Body section of a micro servo that carries motor, sensor and gear axes. Datum: middle of the servo's underside, z up, mm.

- Covers meet it at z 6.0 and 17.7; outline 23.2 × 12, their inside 21.4 × 10.2, less a screw post in each corner that reaches 2.6 in from the outline.
- Motor: can 10 across, 8 over flats (facing ±x), axis x −6.15, front face z 16.3, boss 4.0 × 0.6; its 3.25 pinion passes upward.
- Gear pin: 1.11, knurled to 1.2, x −0.6, foot at z 15.0; side load 15 N.
- First wheel, turning on that pin: 9.06 across, z 17.85 to 18.65.
- Bush: 2.6 × 2.8, x 5.4, foot at z 15.5; side load 27 N plus downward push. A 1.31 shaft passes through.
- Pin and bush centres: 6.0 ± 0.03.
- Potentiometer below the bush: face z 13.95, pilot 3.2 × 0.7, two 1.8 wide clips hooking over z 17.7 at y ±4.
- Four 1.2 screws at (±10.3, ±4.7).
- Three 1.1 wires leave at +x, centres z 4.35, on a floor at z 3.8, in a 3.6 wide notch of the lower cover; grip them.
- Dry use; 200,000 a year.

The gear centres decide this part, so one PA6 moulding carries every axis. The pin and bush seats are cored from the same mould half, which keeps mould mismatch out of their 6.0 mm spacing.

A 1.4 mm deck crosses the body at the top. The pin's blind seat is 2.7 mm deep and 1.11 mm wide, so the knurl bites. The bush seat is 2.55 mm, 0.05 tight, and ends on a 0.8 mm floor that takes the downward push.

Below the deck, a pocket with two flats stops the motor turning, and a 4.05 mm hole centres its boss and passes the pinion. A 0.8 mm partition separates it from the sensor bay. Two windows in the deck let the potentiometer's clips through.

Lips and rims 0.8 mm high locate the covers. At the lead, a tongue reaches down to z 4.7 and squeezes the wires to 0.9 mm. The lips on either side of it end at x 10.65, to clear the lower cover, and the tongue starts at x 10.7. A slit only 0.05 mm wide and 0.8 mm deep would part them, too thin for mould steel, so it is filled where they overlap. Between the lips the tongue stays flush with the bay's wall, since a 0.05 mm step there would catch the mould's core. The long screw holes are cored from both ends, 1.3 mm at the middle.

The model, in CadQuery:

```python
"""Middle case."""

import math
import cadquery as cq

CASE_L, CASE_W, CASE_R = 23.2, 12.0, 1.2
LOWER_SEAM = 6.0
UPPER_SEAM = 17.7
DRAFT = 0.5
SEAM_V = 0.1
WIRE_D, WIRE_Z, NOTCH_W = 1.1, 4.35, 3.6
PINCH = 0.2  # how far the tongue squeezes the lead
WALL, DECK_T, RIB_T, INNER_R = 0.9, 1.4, 0.8, 0.25
LIP_H, LIP_T, RIM_GAP = 0.8, 0.8, (-5.0, 7.0)  # the rim leaves off along the first wheel and the clips
FIT = 0.05
LEAD_IN = 0.3
SCREW_X = 10.3
SCREW_Y = 4.7
SCREW_HOLE = 1.3
POST = 2.6
DECK_Z = UPPER_SEAM - DECK_T
CORNERS = [(sx * SCREW_X, sy * SCREW_Y) for sx in (-1, 1) for sy in (-1, 1)]
MODULE = 0.3
PINION_TEETH = 8
SMALL_WHEEL_TEETH = 29
OUTPUT_WHEEL_TEETH = 32
OUT_X = 5.4
PIN_X = OUT_X - MODULE * (PINION_TEETH + OUTPUT_WHEEL_TEETH) / 2  # the seats of gear pin and bush are cored in one mould half, and hold their centres to 0.03 either way
MOTOR_X = PIN_X - MODULE * (PINION_TEETH + SMALL_WHEEL_TEETH) / 2
PLAY = 0.04
BREAK = 0.1
PIN_BORE = 1.15
PIN_Z = 15.0
PIN_BOSS_D = 2.8
PIN_D = PIN_BORE - PLAY  # the gears on the pin have 1.15 bores, and turn on it with this play
BUSH_D = 2.6
BUSH_Z = 15.5
BUSH_BOSS_D = 4.8
SENSOR_BORE = 1.35
MOTOR_D = 10.0
MOTOR_FLATS = 8.0
MOTOR_BOSS_D = 4.0
POT_BUSH_D = 3.2
POT_BUSH_H = 0.7
POT_Z = BUSH_Z - RIB_T - POT_BUSH_H - FIT
CLIP_Y = 3.95
CLIP_W = 1.8
CLIP_WINDOW = 1.0


def level(z, x=0.0):
    return cq.Workplane("XY", origin=(x, 0, z))


def chamber(inset=0.0):
    """The room inside the walls, less the four screw posts."""
    side = 2 * (POST + inset)
    post = cq.Sketch().rect(side, side).vertices().fillet(POST / 2 + inset).reset()
    room = (
        cq.Sketch()
        .rect(CASE_L - 2 * (WALL + inset), CASE_W - 2 * (WALL + inset))
        .rarray(CASE_L, CASE_W, 2, 2)
        .face(post, mode="s")
        .reset()
    )
    if inset < INNER_R:
        room = room.vertices(">X or <X or >Y or <Y").fillet(INNER_R + BREAK - inset).reset()
    return room


def lean(height):
    return height * math.tan(math.radians(DRAFT))


def socket(x, z, d, depth, mouth=LEAD_IN / 2):
    """A flat-bottomed seat that goes up from z, with a lead-in at its mouth; a negative depth goes down."""
    return (
        cq.Workplane("XZ", origin=(x, 0, z))
        .polyline([
            (0, 0),
            (d / 2 + mouth, 0),
            (d / 2, math.copysign(2 * mouth, depth)),
            (d / 2, depth),
            (0, depth),
        ])
        .close()
        .revolve(360, (0, 0, 0), (0, 1, 0))
    )


height, depth = UPPER_SEAM - LOWER_SEAM, DECK_Z - LOWER_SEAM
inner_x, inner_y = CASE_L / 2 - WALL, CASE_W / 2 - WALL
partition_x = MOTOR_X + MOTOR_FLATS / 2 + FIT + lean(depth) + RIB_T / 2

case = (
    level(LOWER_SEAM)
    .placeSketch(cq.Sketch().rect(CASE_L, CASE_W).vertices().fillet(CASE_R).reset())
    .extrude(height, taper=DRAFT)
    .faces("<Z or >Z")
    .edges()
    .chamfer(SEAM_V)
)

# Motor pocket and sensor bay, with a partition between them and two ribs on the end wall
gap = FIT + lean(depth)
flats = level(LOWER_SEAM, MOTOR_X).rect(MOTOR_FLATS + 2 * gap, 2 * MOTOR_D).extrude(depth, taper=DRAFT)
pocket = (
    level(LOWER_SEAM, MOTOR_X)
    .circle(MOTOR_D / 2 + gap)
    .extrude(depth, taper=DRAFT)
    .intersect(flats)
    .faces(">Z")
    .edges()
    .fillet(INNER_R)
)
case = case.cut(pocket)

bay_outline = (
    chamber()
    .push([(partition_x + RIB_T / 2 - CASE_L / 2, 0)])
    .rect(CASE_L, CASE_W, mode="s")
    .reset()
    .vertices("<X")
    .fillet(2 * INNER_R)
    .reset()
)
bay = (
    level(LOWER_SEAM)
    .placeSketch(bay_outline)
    .extrude(depth, taper=DRAFT)
    .faces(">Z")
    .edges()
    .fillet(INNER_R)
)
case = case.cut(bay)

rib_l = LIP_T + WALL / 2
for y in (-NOTCH_W / 2, NOTCH_W / 2):
    rib = (
        cq.Workplane(cq.Plane((inner_x - LIP_T - lean(depth) + rib_l / 2, y, DECK_Z), (1, 0, 0), (0, 0, -1)))
        .rect(rib_l, RIB_T + 2 * lean(depth))
        .extrude(depth, taper=DRAFT)
    )
    case = case.union(rib)

# Lips that locate the bottom cover, and the tongue that pinches the lead
lips = (
    level(LOWER_SEAM)
    .pushPoints([(partition_x, 0)])
    .rect(RIB_T, 2 * (inner_y - FIT))
    .pushPoints([(inner_x - (LIP_T + FIT) / 2, y) for y in (-NOTCH_W / 2, NOTCH_W / 2)])
    .rect(LIP_T - FIT, RIB_T)
    .extrude(-LIP_H)
)
case = case.union(lips).faces("<Z").edges().chamfer(LEAD_IN / 2)

tongue_z = WIRE_Z + WIRE_D / 2 - PINCH
case = case.union(
    level(tongue_z, inner_x).box(
        WALL, NOTCH_W - 2 * FIT, LOWER_SEAM + SEAM_V - tongue_z, centered=(False, True, False)
    )
)
# joins tongue and lips: a slit of FIT is too thin for mould steel
case = case.union(
    level(LOWER_SEAM - LIP_H, inner_x - FIT / 2)
    .rarray(1, NOTCH_W - RIB_T / 2 - FIT, 1, 2)
    .rect(FIT, RIB_T / 2 - FIT)
    .extrude(LIP_H)
)

# Rims that locate the top case
rims = (
    level(UPPER_SEAM)
    .placeSketch(chamber(FIT))
    .extrude(LIP_H)
    .faces(">Z")
    .edges()
    .chamfer(LEAD_IN / 2, LEAD_IN)
    .cut(level(UPPER_SEAM).placeSketch(chamber(FIT + LIP_T)).extrude(LIP_H))
    .cut(level(UPPER_SEAM, sum(RIM_GAP) / 2).rect(RIM_GAP[1] - RIM_GAP[0], CASE_W).extrude(LIP_H))
)
case = case.union(rims)

# Boss and blind seat of the gear pin
case = case.union(level(DECK_Z, PIN_X).circle(PIN_BOSS_D / 2).extrude(-(DECK_Z - PIN_Z + RIB_T)))
case = case.cut(socket(PIN_X, UPPER_SEAM, PIN_D, PIN_Z - UPPER_SEAM))

# Boss and seat of the bush, with a floor that takes the thrust; under it the potentiometer's pilot
bush_boss = cq.Solid.makeCone(
    BUSH_BOSS_D / 2, BUSH_BOSS_D / 2 + lean(DECK_Z - POT_Z), DECK_Z - POT_Z, cq.Vector(OUT_X, 0, POT_Z)
)
case = (
    case.union(cq.Workplane(obj=bush_boss))
    .cut(socket(OUT_X, UPPER_SEAM, BUSH_D - FIT, BUSH_Z - UPPER_SEAM, BREAK))
    .cut(socket(OUT_X, POT_Z, POT_BUSH_D + FIT, POT_BUSH_H + FIT))
    .cut(level(POT_Z, OUT_X).circle(SENSOR_BORE / 2 + BREAK).extrude(BUSH_Z - POT_Z))
)

# Pilot of the motor, and the windows for the potentiometer's clips
case = case.cut(socket(MOTOR_X, DECK_Z, MOTOR_BOSS_D + FIT, DECK_T))
case = case.cut(
    level(UPPER_SEAM, OUT_X)
    .rarray(1, 2 * CLIP_Y + CLIP_WINDOW, 1, 2)
    .rect(CLIP_W + 2 * FIT, CLIP_WINDOW)
    .extrude(-(DECK_T + INNER_R))
)

for x, y in CORNERS:  # screw holes, cored from both ends
    for way in (1, -1):
        core = cq.Solid.makeCone(
            SCREW_HOLE / 2,
            SCREW_HOLE / 2 + lean(height / 2),
            height / 2,
            cq.Vector(x, y, LOWER_SEAM + height / 2),
            cq.Vector(0, 0, way),
        )
        case = case.cut(cq.Workplane(obj=core))

result = case
```
